A paper punch has two heads that slide along a track and must click at four settings. This spring gives the click and pulls the head down onto the track. Measure from the midpoint between the head's two rivets, at the underside of the track's 2 mm floor.

The rivets hang through a lengthwise slot, 5.3 mm wide. Their 5 mm shoulders are at x ±13, and their 7 mm heads have upper faces 1.75 mm below the floor's underside. The spring sits on those faces. At each setting the floor has a cross slot, 2.8 mm along x and 11 mm across, centred on the lengthwise one. Between settings the head slides 6 to 10 mm.

One finger must be able to move the head, with some 15 to 20 N, yet punching must not shift it. The annual need is 400,000, two for every punch.

A bent leaf does both jobs without another piece. It is spring steel strip, 0.25 mm thick and 26 mm long, formed in a progressive die, with a 5.3 mm half hole at each end, round a rivet shoulder.

Its width is 8 mm: more than the 5.3 mm lengthwise slot, so the crest rides on the floor at both sides, and less than the 11 mm cross slot, so it can drop in. The crest's 35 degree flanks rest on the edges of the 2.8 mm slot, which centres the head, and its top stands 0.5 mm inside.

Between the rivet heads 19 mm of leaf is free to bend. Its rate is 48 × 206,000 × 0.0104 / 19³ = 15 N/mm, so riding out of a slot adds about 8 N of pressure. A crest that only touched the slot's edges, though, wouldn't pull the head down at a setting, and with a friction coefficient of 0.2 I estimate just 5 N at the finger, not 15. The crest is therefore formed 0.7 mm higher, with LEAF_RISE at 3.15 mm. It presses with 0.7 × 15 = 10.5 N at a setting, and with 12.9 N once it has sunk 0.16 mm and the slot's edge reaches the rounded top. There the finger needs 12.9 × (tan(35° + 11.3°) + 0.2) = 16 N, to be tested. Fully out of the slot the leaf bears 18.4 N, and its stress is 18.4 × 19 / 4 / 0.0833 = 1,050 MPa, so the strip is hardened to at least 1,500 MPa. Bent by 18.4 / 15 = 1.23 mm, the leaf slopes by 3 × 1.23 / 19 = 0.194 at the rivet heads' inner edges. In a leaf of 34 mm, with whole holes, the 7.5 mm beyond each edge would rise 7.5 × 0.194 = 1.46 mm. The gap above is 1.5 mm, so with ordinary tolerances the ends could catch in a cross slot. The leaf therefore ends at the centres of its holes, with LEAF_L at 26 mm: the ends rise 3.5 × 0.194 = 0.7 mm, and the half holes still hold the leaf between the shoulders. The bends have a 1.8 mm inner radius, seven times the thickness.

CAD program (FreeCAD, mm):

```python
"""Retainer spring. Here z = 0 is the mid-thickness of its flat ends, 1.625 mm below the underside of the track's floor."""

from math import cos, radians, sin, tan

import FreeCAD as App
import Part
from FreeCAD import Vector

POST_SLOT_W = 5.3
CLICK_W = 2.8
POST_XS = (-13, 13)
LEAF_T = 0.25
LEAF_W = 8
LEAF_L = 26  # it ends at the centres of its holes, so that its ends can't catch in a cross slot
LEAF_R = 1.8
LEAF_SLOPE = 35
LEAF_GAP = 1.5
LEAF_PRESS = 0.7  # how far the cross slot's edges press the crest down at a setting
LEAF_RISE = LEAF_GAP + LEAF_PRESS + CLICK_W / 2 * tan(radians(LEAF_SLOPE)) + LEAF_T / 2 * (1 - 1 / cos(radians(LEAF_SLOPE)))

foot = LEAF_RISE / tan(radians(LEAF_SLOPE))

# Tangent length of the bends at the feet
bend_r = LEAF_R + LEAF_T / 2
foot_t = bend_r * tan(radians(LEAF_SLOPE / 2))
run, rise = cos(radians(LEAF_SLOPE)), sin(radians(LEAF_SLOPE))

# Centres of the bends
foot_x = foot + foot_t
crest_z = LEAF_RISE - bend_r / run


def leaf_side(d):
    """Edges of the leaf's profile at d above its mid-thickness, from left to right."""
    foot_r = bend_r - d
    crest_r = bend_r + d
    half = radians(LEAF_SLOPE / 2)
    y = -LEAF_W / 2
    left = [
        Vector(-LEAF_L / 2, y, d),
        Vector(-foot_x, y, d),
        Vector(-foot_x + foot_r * sin(half), y, bend_r - foot_r * cos(half)),
        Vector(-foot_x + foot_r * rise, y, bend_r - foot_r * run),
        Vector(-crest_r * rise, y, crest_z + crest_r * run),
    ]
    crest = Vector(0, y, crest_z + crest_r)
    right = [Vector(-p.x, p.y, p.z) for p in left]
    curves = [
        Part.LineSegment(left[0], left[1]),
        Part.Arc(left[1], left[2], left[3]),
        Part.LineSegment(left[3], left[4]),
        Part.Arc(left[4], crest, right[4]),
        Part.LineSegment(right[4], right[3]),
        Part.Arc(right[3], right[2], right[1]),
        Part.LineSegment(right[1], right[0]),
    ]
    return [c.toShape() for c in curves]


left_end, right_end = [
    Part.makeLine(Vector(x, -LEAF_W / 2, -LEAF_T / 2), Vector(x, -LEAF_W / 2, LEAF_T / 2))
    for x in (-LEAF_L / 2, LEAF_L / 2)
]
bottom = leaf_side(-LEAF_T / 2)
top = leaf_side(LEAF_T / 2)
profile = Part.Face(Part.Wire(bottom + [right_end] + top[::-1] + [left_end]))

leaf = profile.extrude(Vector(0, LEAF_W, 0))
for x in POST_XS:
    leaf = leaf.cut(Part.makeCylinder(POST_SLOT_W / 2, 2 * LEAF_T, Vector(x, 0, -LEAF_T)))

result = leaf.removeSplitter()
Part.show(result)
```
